This is the load-bearing body of one fork on a low-lift pallet truck. Lengths are from the heel plate's rear face, heights from the floor with the forks down.
- Carries 750 kg, spread along a 1,200 mm pallet.
- Pallet openings are 100 mm high and 227 mm wide.
- A roller arm, 145 mm over its cheeks, swings inside on a 22 mm pin at 713.3 along, 31 high. It needs a 7.9 mm reinforcing plate on each side. A flag with an M6 screw, 27 mm nearer the heel, keeps the pin.
- A push rod turns the arm by a lug 32 mm above the pin, so the pin pulls the fork toward its tip with about 27 kN. Two folded 4.76 mm stiffeners, welded inside from the heel to 600 along, take this pull over from the reinforcing plates.
- Two rollers, 80 mm in diameter and 70 mm wide, sit at 793 and 897 along, 40 high. Their side plates are 91 mm over the outside, and the pair rocks 8°.
- A rounded nose joins at 1,110.
- A sensor hangs under the top at 1,134, on two M4 screws 24 mm apart along the fork's centre line.
- 400 a year.

The arm and rollers must sit inside the fork, so it is a channel open at the bottom, folded from 4.76 mm S355. It is 176 mm wide: 145 for the arm, 16 for the reinforcing plates, 9.5 for the walls, and the rest for side play. It lies from 15 to 85 mm high, leaving 15 mm under the pallet's boards.

The rollers reach 80 mm and rise higher when they rock, so the top has a window of 100 × 190 mm over them. The section is weakest there. The last 460 mm of load gives 6.1 × 460² / 2 = 0.65 kN m, and with about 11 cm³ left the stress is near 60 MPa.

The stress is higher at the heel, where the stiffeners have narrowed to strips 8 mm wide. The pin lifts the fork with 27 × 32 / 132 = 6.55 kN, which against the load leaves 6.55 × 0.713 − 7.36 × 0.6 = 0.25 kN m. The pull runs 34 mm below the section's centroid and adds 27 × 0.034 = 0.92 kN m. With about 17 cm³ and 15 cm² the bending gives 69 MPa and the pull itself 18, together 87 MPa, a quarter of the yield strength of S355.

The top runs on 58 mm past the walls as a rounded tongue. It reaches into the nose and carries the sensor's countersunk screws. The pin holes are pilot drilled and reamed in line through walls and reinforcing plates after welding.

CAD program (CadQuery, mm):

```python
"""Fork. x runs across from its centre line, z up from the floor; the heel plate's rear face lies at y = 500."""

import math
import cadquery as cq

PLATE = 4.76
CLEAR = {3: 3.4, 4: 4.5, 5: 5.5, 6: 6.6, 8: 9, 10: 11}
LEAD_IN = 0.5  # chamfer at both mouths of a reamed or bored hole
FORK_W = 176
FORK_L = 1210
FORK_TOP = 85
FORK_UNDER = 15
FORK_BEND = 9
HEEL_Y = 500
TIP_Y = HEEL_Y + FORK_L
NOSE_L, TONGUE_L, WINDOW = 100, 58, (100, 190)
TIP_SENSOR_Y = TIP_Y - 76
TIP_SENSOR_SCREWS = [(0, -12), (0, 12)]
ARM_L = 132
ARM_Z = 31
ROLLER_D = 80
TANDEM_AT = (1345, ROLLER_D / 2)
ARM_AT = (TANDEM_AT[0] - math.sqrt(ARM_L ** 2 - (TANDEM_AT[1] - ARM_Z) ** 2), ARM_Z)
MAIN_PIN_D = 22
FLAG_REACH = 27

end, half = TIP_Y - NOSE_L, FORK_W / 2 - FORK_BEND - PLATE - 3

# folded channel, open below
heel = cq.Workplane("XY", origin=(0, HEEL_Y, FORK_UNDER))
inside = (
    heel.box(FORK_W - 2 * PLATE, end - HEEL_Y, FORK_TOP - FORK_UNDER - PLATE, centered=(True, False, False))
    .edges("|Y and >Z")
    .fillet(FORK_BEND)
)
fork = (
    cq.Workplane("XY", origin=(0, HEEL_Y, FORK_UNDER))
    .box(FORK_W, end - HEEL_Y, FORK_TOP - FORK_UNDER, centered=(True, False, False))
    .edges("|Y and >Z")
    .fillet(FORK_BEND + PLATE)
    .cut(inside)
)

# tongue at the tip
tongue = (
    cq.Workplane("XY", origin=(0, end, FORK_TOP - PLATE))
    .box(2 * half, TONGUE_L, PLATE, centered=(True, False, False))
    .edges("|Z and >Y")
    .fillet(TONGUE_L - 2)
)
fork = fork.union(tongue)

# window over the rollers
window = (
    cq.Workplane("XY", origin=(0, TANDEM_AT[0], 0))
    .box(*WINDOW, FORK_TOP, centered=(True, True, False))
    .edges("|Z")
    .fillet(16)
)
fork = fork.cut(window)

# main pin bore
pin = cq.Workplane("YZ").center(*ARM_AT).circle(MAIN_PIN_D / 2).extrude(FORK_W, both=True)
fork = fork.cut(pin).faces("<X or >X").edges("%CIRCLE").chamfer(LEAD_IN)

# for the pin's flag, on either side
flag = (
    cq.Workplane("YZ")
    .center(ARM_AT[0] - FLAG_REACH, ARM_Z)
    .circle(CLEAR[6] / 2)
    .extrude(FORK_W, both=True)
)
fork = fork.cut(flag)

# tip sensor screws
fork = (
    fork.copyWorkplane(cq.Workplane("XY", origin=(0, TIP_SENSOR_Y, FORK_TOP)))
    .pushPoints(TIP_SENSOR_SCREWS)
    .cskHole(CLEAR[4], 9, 90)
)

result = fork
```
